We need the cover for a toy drone's battery tray, closed once at the factory and never opened again. Datum: the tray's rim plane is z 0, its front face y 0, y toward the rear.

The tray's rim is 23.2 mm wide, 49.1 mm long and 0.7 mm thick, and narrows at the front by 1.6 mm a side over the first 3.5 mm. The tray is polypropylene. Its cell is 20 mm wide, with upper edges rounded to 2.5 mm; its top is at z 0.2 and may swell by up to 0.8 mm with age. The connector's top is level with the rim.

The closed pack slides into a bay whose flat roof is at z 2.0, and it has to find the opening by feel. In a crash the cell can press on the cover with 13 N, spread over its face. The cover must line itself up on the tray before it is joined. Quantity: 200,000 a year.

Since the tray is polypropylene, the lid is too, so that the two can be welded by ultrasound. That needs no screws or glue, and children cannot open it. The shape is that of the finished joint, with the weld's bead melted down.

Height is the tight dimension. Under a roof at z 2.0, the lid's top is at 1.8 mm. Its 0.7 mm wall leaves the inner face at 1.1 mm, which is 0.9 mm above the cell and enough for the swelling.

The front slopes down by 1 mm over the same 3.5 mm in which the sides narrow, so the pack's nose leads into the bay. The sides follow the tray's rim exactly, to leave no step that could catch.

Four tabs near the corners, each up to 4 mm long, reach 0.8 mm into the tray and centre the lid for welding. They are about 0.75 mm thick, but the front two thin to 0.2 mm at their front ends, where the tray narrows. They stand beside the cell's rounded upper edges, where there is room. The lid is injection moulded.

The model, in CadQuery:

```python
"""Battery lid. The rim plane of its tray, here called the case, is at z 17, and the tray's front face at y -17.9."""

import math
import cadquery as cq

SEAM_Z = 19
BELLY_Z = 7.5
DRAFT = 2
PLAY = 0.1
RIB_DRAFT = 0.7
HALF_W = 13
BELLY_WALL = 0.95
FLOOR_Z = BELLY_Z + BELLY_WALL
POWER_HEAD_L = 4.9
CELL_L = 42
CELL_Y = -13
CASE_WALL, CASE_HALF_W, CASE_SEAM_Z, CASE_EDGE, LID_EDGE = 0.7, 11.6, 17, 2, 1.1
CASE_Z, CASE_TOP_Z = FLOOR_Z + PLAY / 2, SEAM_Z - 2 * PLAY  # leaves the cell 0.9 to swell
CELL_PAD_ROOM = 1.5
CASE_Y, CASE_END_Y = CELL_Y - POWER_HEAD_L, CELL_Y + CELL_L + CELL_PAD_ROOM + CASE_WALL
CASE_NOSE_L, CASE_NOSE_SIDE, CASE_NOSE_UNDER, CASE_NOSE_OVER = 3.5, 1.6, 1.3, 1  # the pack's nose tapers all round, to find the bay
LID_TAB_L, LID_TAB_W, LID_TAB_DEPTH = 4, 0.8, 0.8


def slope(degrees):
    return math.tan(math.radians(degrees))


def block(xs, ys, zs):
    size = [abs(b - a) for a, b in (xs, ys, zs)]
    return cq.Workplane("XY").box(*size).translate((sum(xs) / 2, sum(ys) / 2, sum(zs) / 2))


def about(middle, size):
    return middle - size / 2, middle + size / 2


def pack_section(y, wall, side_in=0.0, under=0.0, over=0.0):
    """The battery pack's outline across y: widest at its seam, and drafted like the bay, so that it goes in one way up."""
    half, low, high = CASE_HALF_W - side_in - wall, CASE_Z + under + wall, CASE_TOP_Z - over - wall
    side = [(half - (CASE_SEAM_Z - low) * slope(DRAFT), low), (half, CASE_SEAM_Z), (half - (high - CASE_SEAM_Z) * slope(DRAFT), high)]
    section = (
        cq.Sketch()
        .polygon([*side, *[(-x, z) for x, z in side[::-1]], side[0]])
        .vertices("<Y")
        .fillet(CASE_EDGE - wall)
        .reset()
        .vertices(">Y")
        .fillet((LID_EDGE - wall) * (high - CASE_SEAM_Z) / (CASE_TOP_Z - wall - CASE_SEAM_Z))
        .reset()
    )
    return section.moved(cq.Location(cq.Vector(0, 0, -y)))  # the XZ workplane faces -y


def pack_body(wall=0.0):
    """The battery pack's outer body, or with wall the room in it."""
    nose_y, shift = CASE_Y + wall, wall / 5  # the shift keeps the wall even on the taper
    left = 1 - (wall - shift) / CASE_NOSE_L
    ends = [(nose_y, 1), (CASE_END_Y - wall, -1)]
    front, back = [[(y + way * abs(z - CASE_SEAM_Z) * slope(RIB_DRAFT), z) for z in (BELLY_Z, CASE_SEAM_Z, SEAM_Z)] for y, way in ends]
    profile = cq.Workplane("YZ").polyline(back + front[::-1]).close().extrude(HALF_W, both=True)
    return (
        cq.Workplane("XZ")
        .placeSketch(
            pack_section(nose_y, wall, CASE_NOSE_SIDE * left, CASE_NOSE_UNDER * left, CASE_NOSE_OVER * left),
            pack_section(CASE_Y + CASE_NOSE_L + shift, wall),
            pack_section(CASE_END_Y + 1, wall),
        )
        .loft(ruled=True)
        .intersect(profile)
    )


def make_battery_lid():
    """Welded on the case by ultrasound; a tab at each corner locates it. Drawn with its energy director melted down"""
    inner_x = CASE_HALF_W - CASE_WALL - LID_TAB_W
    front, back = about(CASE_Y + CASE_NOSE_L + LID_TAB_L / 4, LID_TAB_L), (CASE_END_Y - LID_TAB_L, CASE_END_Y)
    above_seam = block((-HALF_W, HALF_W), (CASE_Y - 1, CASE_END_Y + 1), (CASE_SEAM_Z, SEAM_Z))
    lid = pack_body().cut(pack_body(CASE_WALL)).intersect(above_seam)
    for wall, zs in ((CASE_WALL / 2, (CASE_SEAM_Z, SEAM_Z)), (CASE_WALL + PLAY / 2, (CASE_SEAM_Z - LID_TAB_DEPTH, CASE_SEAM_Z))):
        tabs = (
            block((inner_x, HALF_W), front, zs)
            .union(block((inner_x, HALF_W), back, zs))
            .mirror("YZ", union=True)
            .intersect(pack_body(wall))
        )
        lid = lid.union(tabs)
    return lid


result = make_battery_lid()
```
